Please design the one button on a pocket drone. It turns the craft on and is also the emergency stop, so a finger must find it blind on the underside. 20,000 a year.

Datum: the switch's axis, X forward, Z up from the underside, mm. The switch hangs from a board with its underside at Z 2.3. Its body is 2 x 3, its plunger ends at Z 1.7, and it needs 3 N over 0.2. A foam dot, 3 across, 0.6 thick and 0.4 when fitted, lies between plunger and button. The floor, 0.6 thick, has an opening 5.5 wide with a round end about the axis. A sonar dish closes the opening at X 4.0, and above the floor the dish begins at X 3.3, save for a notch 5.5 wide that runs back to X 4.0. The dish stands 0.8 below the underside. The craft may stand on the button, 0.83 N. A hard push must not break the switch, and the whole craft may grow 1.8 downward at most.

The finger needs a landmark, so a 3 mm nub reaches 1.6 mm below the underside, twice as far as the dish beside it. A small dimple marks its centre.

The body is 5.3 mm wide, with 0.1 mm of play a side. Its wall is straight from Z -0.5 up to the flange at 0.6, so after the full travel of 0.5 mm it still guides through the whole 0.6 mm of the floor. Below that it tapers to a crown 3.2 mm wide.

A flange 6.7 mm wide sits on the floor inside and keeps the button captive. It ends at X 3.1, 0.2 mm short of the dish. Its raised rim runs round three sides of the switch, up to Z 1.8, and meets the board after 0.5 mm. The foam gives about 0.3 mm and the switch 0.2 mm, so the rim takes over just as the switch ends its stroke. A rim 0.1 mm lower would then still stand 0.1 mm short of the board, and the switch would take any harder push. The chosen height leaves nothing to spare, and a rim that meets the board too soon would block the emergency stop. So before the mould is cut, the foam's give and the travel at which the switch clicks must be measured on a batch of samples with the rim cut away. The rim must stay low enough that every one still clicks, and the switch must then be tried with a hard push.

It is moulded in black polycarbonate, tough enough for hard pushes, and parted at the flange.

The model, in CadQuery:

```python
"""Power button. X = 0 is the middle of the craft; the switch's axis is at X -12.5."""

import cadquery as cq

FLOOR = 0.6
DOT_GAP = 0.4
SONAR_X = -4
DISH_W = 10.4
DISH_H = 0.8
KEY_X, KEY_W, KEY_TOP_W, KEY_ROOT_X = -12.5, 5.3, 3.2, -8.6
NUB_D, NUB_H = 3, 1.6
KEY_GUIDE = 0.5  # straight wall outside the floor, which guides the key through its stroke
KEY_FLANGE = 0.7
KEY_RIM = 1
KEY_STOP = 0.5  # the rim meets the board as the foam (0.3) and the switch (0.2) end their travel
PLAY = 0.1
BOARD_Z = 2.3
SWITCH = (2, 3, 0.4)
PLUNGER_H = 0.2
KEY_TOP = BOARD_Z - SWITCH[2] - PLUNGER_H - DOT_GAP


def key_outline(width, root_x, z):
    return (
        cq.Workplane("XY", origin=(0, 0, z))
        .moveTo(root_x, -width / 2)
        .lineTo(root_x, width / 2)
        .lineTo(KEY_X, width / 2)
        .threePointArc((KEY_X - width / 2, 0), (KEY_X, -width / 2))
        .close()
    )


foot = key_outline(KEY_W, KEY_ROOT_X, -KEY_GUIDE)
crown = key_outline(KEY_TOP_W, KEY_ROOT_X, -DISH_H)
taper = cq.Workplane(obj=cq.Solid.makeLoft([foot.val(), crown.val()], True))

# Flange, with a rim round the switch that stops on the board
flange = key_outline(
    KEY_W + 2 * KEY_FLANGE, SONAR_X - DISH_W / 2 - 2 * PLAY, FLOOR
).extrude(BOARD_Z - KEY_STOP - FLOOR)
well = key_outline(KEY_W + 2 * (KEY_FLANGE - KEY_RIM), SONAR_X, KEY_TOP).extrude(BOARD_Z)

nub = (
    cq.Workplane("XY", origin=(KEY_X, 0, -NUB_H))
    .circle(NUB_D / 2)
    .extrude(NUB_H - DISH_H)
)
dimple = cq.Workplane(obj=cq.Solid.makeCone(0.7, 0.4, 0.25, pnt=cq.Vector(KEY_X, 0, -NUB_H)))

result = (
    foot.extrude(KEY_GUIDE + KEY_TOP)
    .union(taper)
    .union(flange)
    .cut(well)
    .union(nub)
    .faces("<Z")
    .edges()
    .fillet(0.4)
    .cut(dimple)
)
```
